- Joins a planetary reducer to the side of a small wire feeder whose inner pocket, 45 mm wide, is too narrow for the reducer's own bolts.
- Datum: the reducer's axis and its mounting face.
- Reducer: 90 mm in diameter, pilot 60 mm x 2 mm high, four M6 threads on a 70 mm circle at 45°. The shaft's shoulder is 20 mm in diameter and turns.
- Feeder: a 30 mm pilot hole in an 8 mm wall. Four M5 screws come through it at ±14 x ±22 mm and reach 8 mm past the wall.
- The feeder's face must lie 12 mm from the reducer's.
- Torque 8 N m, 25 N m at peak.
- Dusty hall; 100 a year.

Two pilots have to share one axis, so this is a lathe part. A sawn 6061 disc is turned to the reducer's 90 mm, with a recess of 60.05 mm on one side and a 29.9 mm boss, 2 mm high, on the other. The recess is 2.5 mm deep, so the flat faces meet before the pilot bottoms. A 22 mm bore clears the turning shoulder by 1 mm all round.

The bolt holes are then drilled on a mill. The M6 heads sink 6.3 mm and leave 5.7 mm of metal under them, so nothing stands proud of the feeder's side. The M5 threads pass right through; inside the recess 9.5 mm of thread remains for the 8 mm of screw. Between each M5 thread and its neighbouring counterbore there are 3 mm of wall.

At 25 N m each M5 screw sees 25 / 0.026 / 4 = 240 N, which clamping friction holds easily. The disc is anodised with the threads masked.

The part in build123d (millimetres):

```python
"""Reducer adapter. Between the wire's reducer, whose face is z = 0, and its shell."""

from math import sqrt
from typing import NamedTuple
from build123d import *

Z = Vector(0, 0, 1)
CUT = Mode.SUBTRACT
CLEAR = {3: 3.4, 4: 4.5, 5: 5.5, 6: 6.6, 8: 9, 12: 13}


def grid(us, vs):
    return [(u, v) for u in us for v in vs]


def both(size):
    return -size, size


class Motor(NamedTuple):
    side: float
    length: float
    cap: float
    rear: float
    bolts: float
    screw: int
    pilot: float
    shaft: float
    hub: float


class Shaft(NamedTuple):
    d: float
    shoulder: float
    key: float
    key_l: float
    sunk: float
    keyway_to: float


class Planetary(NamedTuple):
    motor: Motor
    d: float
    length: float
    pilot: float
    bolts: list
    screw: int
    shaft: Shaft
    reach: float
    seat: float


NEMA34 = Motor(86, 66, 9, 15, 69.6, 5, 73, 14, 24)
WIRE_SHAFT = Shaft(16, 20, 5, 16, 3, 10.3)
ROLL_W, SHELL_W, FEED_PILOT = 20, 44, 30
HUB_END, ADAPTER_T, ADAPTER_SCREWS, WIRE_GEAR_CIRCLE = 2, 12, grid(both(14), both(22)), 70
HUB_L = ROLL_W + 2 * HUB_END
WIRE_GEAR = Planetary(NEMA34, 90, 50, 60, grid(*[both(WIRE_GEAR_CIRCLE / sqrt(8))] * 2), 6, WIRE_SHAFT, ADAPTER_T + (SHELL_W - HUB_L) / 2, HUB_L - 0.5)  # face of a size 80 planetary


def on(at, way, x=None):
    return Location(Plane(Vector(at), x_dir=x, z_dir=way))


def rounds(points, way, d, length, mode=Mode.ADD):
    with Locations(*[on(p, way) for p in points]):
        Cylinder(d / 2, length, align=(Align.CENTER, Align.CENTER, Align.MIN), mode=mode)


def holes(points, way, d, depth):
    rounds(points, way, d, depth, CUT)


def counterbored(points, way, d, depth, seat):
    holes(points, way, CLEAR[d], depth)
    holes(points, way, {5: 10, 6: 11}[d], seat)


gear = WIRE_GEAR
with BuildPart() as adapter:
    rounds([(0, 0, 0)], Z, gear.d, ADAPTER_T)
    rounds([(0, 0, ADAPTER_T)], Z, FEED_PILOT - 0.1, 2)
    holes([(0, 0, 0)], Z, gear.pilot + 0.05, 2.5)
    holes([(0, 0, 0)], Z, gear.shaft.shoulder + 2, ADAPTER_T + 2)
    counterbored([(*p, ADAPTER_T) for p in gear.bolts], -Z, gear.screw, ADAPTER_T, gear.screw + 0.3)
    holes([(*p, 0) for p in ADAPTER_SCREWS], Z, 5, ADAPTER_T)

result = adapter.part
```
